- Links the lever of a draw latch to a hook on the lid, and is the latch's only spring.
- Datum: lever's holes for this piece, 1.4 mm in diameter, through two cheeks 14 mm apart outside and 12.4 mm inside.
- As the latch passes centre, the hook holds it 21.9 mm from those holes. The hook is 8 mm wide with a 1.4 mm inside radius.
- It should then pull with about 80 N, and take up about 1 mm of play and tolerance.
- Between lever and hook it must pass a fixed pivot 18.5 mm wide over its pin heads.
- The wall lies behind it, so it may only bulge outward.
- It must go in after the lever is riveted on, with the case finished.
- Handled daily in dry rooms; 200,000 a year.

A stiff link would turn any tolerance into a loose or jammed latch, so the link itself has to stretch. I bend it from 1.2 mm stainless spring wire, 301, which needs no plating where fingers rub it.

Each leg bows away from the wall by 15 degrees either side of a 12 mm radius. Pulling flattens the bow. The wire is formed 1.2 mm shorter than its working length: part of that takes up play, and stretching it by the rest gives the 80 N.

The legs are 20.5 mm apart, which clears the 18.5 mm pivot by about 0.4 mm a side. The ends turn inward and stop 8 mm apart, so each reaches 2.2 mm past its cheek. They are sprung open to fit.

The crossbar works hardest. From the hook's edge to a leg, 40 N x 6.25 mm gives up to 1,470 MPa if the corners took no share, and 2,060 at the 112 N of the tightest fit, so the wire must be spring-hard and the loop tested.

The model, in FreeCAD:

```python
"""Latch loop. The latch's spring, drawn as it passes centre. Its legs bow away from the wall. Free, they bow further and it is 1.2 shorter:
it takes up the play in hook and pivots, and draws the lid shut with about 80 N, so that the lever's tab has to be lifted with 5 to 6 N."""

from math import radians, sin, tan
import FreeCAD as App
import Part
from FreeCAD import Vector

STEEL = 1.2
LATCH_DROP = 10
LATCH_STAND = 4.4
CRANK = (-8, -0.8)
LOOP_WIRE = 1.2
LOOP_W = 20.5
LOOP_R = 2.5
LOOP_GAP = 8
LOOP_UP = 3.9
BOW_ANGLE = 15
BOW_R = 12
HOOK_R = 1.4
LOOP_SPAN = Vector(LOOP_UP + LATCH_DROP, STEEL + HOOK_R - LATCH_STAND, 0) - Vector(*CRANK, 0)

half, middle = LOOP_W / 2, LOOP_SPAN.Length / 2
side = [(LOOP_GAP / 2, 0, 0), (half, 0, 0), (half, middle, middle * tan(radians(BOW_ANGLE))), (half, 2 * middle, 0)]
points = [Vector(*p) for p in side + [(-x, y, z) for x, y, z in side[::-1]]]

# straight wire with a bend at each corner
edges = []
start = points[0]
for before, corner, after, radius in zip(points, points[1:], points[2:], [LOOP_R, BOW_R, LOOP_R] * 2):
    u, v = (before - corner).normalize(), (after - corner).normalize()
    angle = u.getAngle(v) / 2
    bend_start = corner + u * (radius / tan(angle))
    bend_middle = corner + (u + v).normalize() * (radius / sin(angle) - radius)
    bend_end = corner + v * (radius / tan(angle))
    edges.append(Part.LineSegment(start, bend_start).toShape())
    edges.append(Part.Arc(bend_start, bend_middle, bend_end).toShape())
    start = bend_end
edges.append(Part.LineSegment(start, points[-1]).toShape())
path = Part.Wire(edges)

profile = Part.Wire(Part.makeCircle(LOOP_WIRE / 2, points[0], Vector(1, 0, 0)))
loop = path.makePipeShell([profile], True, False, 1)

result = loop
Part.show(result)
```
